- Closes the top of a tracked robot's hull and carries its sensor head.
- Datum: top face; x from the middle, y from the idler axle toward the drive axle.
- Side plates' inner faces, x ±146: M3 at y 85, 163, 319 (each ±5), 8.5 mm below the top.
- Plate tails, x 146–158, rounded to radius 41 about y 456.9, 43 mm down: M3 at y 431.2 and 447.2. The second screw also holds the tail shoe, which backs the belt and stands on the cover at x 122–158.
- Flipper drive: tail open from y 439 within x ±106. Tail cap: M3 at x 0, ±55, ±110, y 431.2.
- Corner caps: M3 (±128, 8).
- Head: walls 6 mm thick at x ±107 and y 263, open below for computers and battery; M3 at x ±107, y 20, 130, 240.
- Circuit boards' screws, within x ±107 and y 299–367, need access; the lid must lift out between belts 241 mm apart and carries 20 N.
- Stop button: 16 mm bush at (−46, 406).
- Splashes; 20 a year.

This cover is mostly openings, so its frame matters. The front is cut away 202 mm wide back to y 260, and the head's walls stand on the rim that is left. Behind it a 222 × 84 mm opening bares the boards' screws. A 30 mm bridge between the two ties the sides together and leaves room for the lid's gasket.

The lid's screws stand in two rows before and behind its opening, 100 mm apart, because the belts leave no width for them at the sides. They go into clinch nuts, as 2 mm sheet is thin for threads.

I use 5052-H32, laser-cut and bent at an inside radius of one thickness. Flanges 15 mm deep meet the side plates and stiffen the long edges. At the tail two 52 mm tongues are rolled round the plates' ends, which leaves the middle open for the drive. Flange and tongue holes are drilled in a jig after bending. The sheet is anodised against the wet.

The model, in CadQuery:

```python
"""Top cover."""

import math

import cadquery as cq

CLEARANCE = {2.5: 2.9, 3: 3.4, 4: 4.5, 6: 6.6}
CLINCH_HOLE = 4.2
WHEELBASE = 457.2
PLATE_X = 146
PLATE_T = 12
PLATE_OUT_X = PLATE_X + PLATE_T
BAY, FIRST_CROSS = 78, 46
CROSSES = [FIRST_CROSS + k * BAY for k in range(5)]
NODES = [y + BAY / 2 for y in CROSSES[:-1]]
NODE_HOLE_Z = 34.5
NODE_PAIR = 10
SUPPORT_Y = NODES[2]
HULL_NODES = [y for y in NODES if y != SUPPORT_Y]
TAIL_FOOT_SCREW = 10
HULL_R = 43
HULL_T = 2
SERVICE_Y = 332
SERVICE_OPENING = (222, 84)
SERVICE_SCREWS = (-111, -37, 37, 111)
SERVICE_ROWS = 100
STOP_AT = (-46, 406)
STOP_BUSH = (16, 12)
HULL_FLANGE, FLANGE_FROM, FLANGE_TO, HULL_GAP, RELIEF = 15, 66, 340, 0.3, 3
RELIEF_L = 4 * HULL_T + 2 * RELIEF
LAP, TAIL_SCREWS, CORNER_X = 16, (-110, -55, 0, 55, 110), 128
TAIL_ROOM = 18  # the sheets end so far before the drive axle, clear of reducer and clutch
TAIL_OPENING_X = 106
HEAD_W = 220
CHEEK_T = 6
CHEEK_X = HEAD_W / 2 - CHEEK_T
EDGE_X = HEAD_W / 2 - CHEEK_T / 2
CHEEK_SCREWS = (20, 130, 240)
BACK_WALL_Y = 263

TAIL_SCREW_Y = WHEELBASE - TAIL_ROOM - LAP / 2
TONGUE_SCREWS = (TAIL_SCREW_Y, WHEELBASE - TAIL_FOOT_SCREW)  # the tongue's own, and the tail shoe's

CHEEK_HOLES = [(x, y) for y in CHEEK_SCREWS for x in (-EDGE_X, EDGE_X)]
FLANGE_HOLES = [(y + d, HULL_R - NODE_HOLE_Z) for y in HULL_NODES for d in (-NODE_PAIR / 2, NODE_PAIR / 2)]
TAIL_HOLES = [(x, TAIL_SCREW_Y) for x in TAIL_SCREWS]
TONGUE_X = (PLATE_X + PLATE_OUT_X) / 2
TONGUE_HOLES = [(x, y) for y in TONGUE_SCREWS for x in (-TONGUE_X, TONGUE_X)]
SERVICE_HOLES = [(x, SERVICE_Y + side * SERVICE_ROWS / 2) for side in (-1, 1) for x in SERVICE_SCREWS]
CORNER_HOLES = [(x, LAP / 2) for x in (-CORNER_X, CORNER_X)]


def trough(half_width, bottom, radius):
    """A block as long as the flanges, with its two lower long edges rounded."""
    return (
        cq.Workplane(origin=(0, FLANGE_FROM, bottom))
        .box(2 * half_width, FLANGE_TO - FLANGE_FROM, HULL_FLANGE - bottom, centered=(True, False, False))
        .edges("|Y and <Z")
        .fillet(radius)
    )


def rolled_tongue():
    """The tongue at +x: a flat lap, then a quarter of a drum up to the gap at mid height."""
    end = -math.atan2(HULL_GAP / 2, HULL_R)

    def rim(radius, angle):
        return WHEELBASE + radius * math.cos(angle), HULL_R + radius * math.sin(angle)

    start = WHEELBASE - TAIL_ROOM - LAP
    inner = HULL_R - HULL_T
    return (
        cq.Workplane("YZ", origin=(TAIL_OPENING_X, 0, 0))
        .moveTo(start, 0)
        .lineTo(WHEELBASE, 0)
        .threePointArc(rim(HULL_R, -math.pi / 4), rim(HULL_R, end))
        .lineTo(*rim(inner, end))
        .threePointArc(rim(inner, -math.pi / 4), (WHEELBASE, HULL_T))
        .lineTo(start, HULL_T)
        .close()
        .extrude(PLATE_OUT_X - TAIL_OPENING_X)
    )


def hull_sheet():
    """The cover before its openings are cut: a sheet between the axles, two flanges for the side plates,
    and two tongues that are rolled round the plates' ends, to close the tail inside the belts."""
    flange_l = FLANGE_TO - FLANGE_FROM
    middle = cq.Workplane(origin=(0, (FLANGE_FROM + FLANGE_TO) / 2, 0))
    edges = middle.rarray(2 * PLATE_X, 1, 2, 1).rect(4 * HULL_T, flange_l).extrude(HULL_T)
    reliefs = middle.rarray(2 * PLATE_X, flange_l + RELIEF, 2, 2).slot2D(RELIEF_L, RELIEF).extrude(HULL_T)
    channel = trough(PLATE_X, 0, 2 * HULL_T).cut(trough(PLATE_X - HULL_T, HULL_T, HULL_T))
    tongue = rolled_tongue()
    flange_drill = cq.Workplane("YZ").pushPoints(FLANGE_HOLES).circle(CLINCH_HOLE / 2).extrude(PLATE_OUT_X, both=True)
    return (
        cq.Workplane()
        .box(2 * (PLATE_X - HULL_GAP), WHEELBASE - TAIL_ROOM, HULL_T, centered=(True, False, False))
        .cut(edges)
        .cut(reliefs)
        .union(channel)
        .union(tongue)
        .union(tongue.mirror("YZ"))
        .cut(flange_drill)
        .copyWorkplane(cq.Workplane(origin=(0, 0, HULL_T)))
        .pushPoints(TAIL_HOLES)
        .hole(CLINCH_HOLE)
        .pushPoints(CORNER_HOLES + TONGUE_HOLES)
        .hole(CLEARANCE[3])
    )


def opening(width, length, y):
    """Cutter for an opening with rounded corners, centred at y."""
    return cq.Workplane(origin=(0, y, 0)).rect(width, length).extrude(HULL_T).edges("|Z").fillet(6)


cover = (
    hull_sheet()
    .cut(opening(2 * CHEEK_X - 6, 2 * BACK_WALL_Y - CHEEK_T, 0))
    .cut(opening(*SERVICE_OPENING, SERVICE_Y))
    .copyWorkplane(cq.Workplane(origin=(0, 0, HULL_T)))
    .pushPoints(CHEEK_HOLES)
    .hole(CLEARANCE[3])
    .pushPoints(SERVICE_HOLES)
    .hole(CLINCH_HOLE)
    .pushPoints([(-STOP_AT[0], STOP_AT[1])])
    .hole(STOP_BUSH[0] + 0.2)  # the cover is drawn upside down
)

result = cover
```
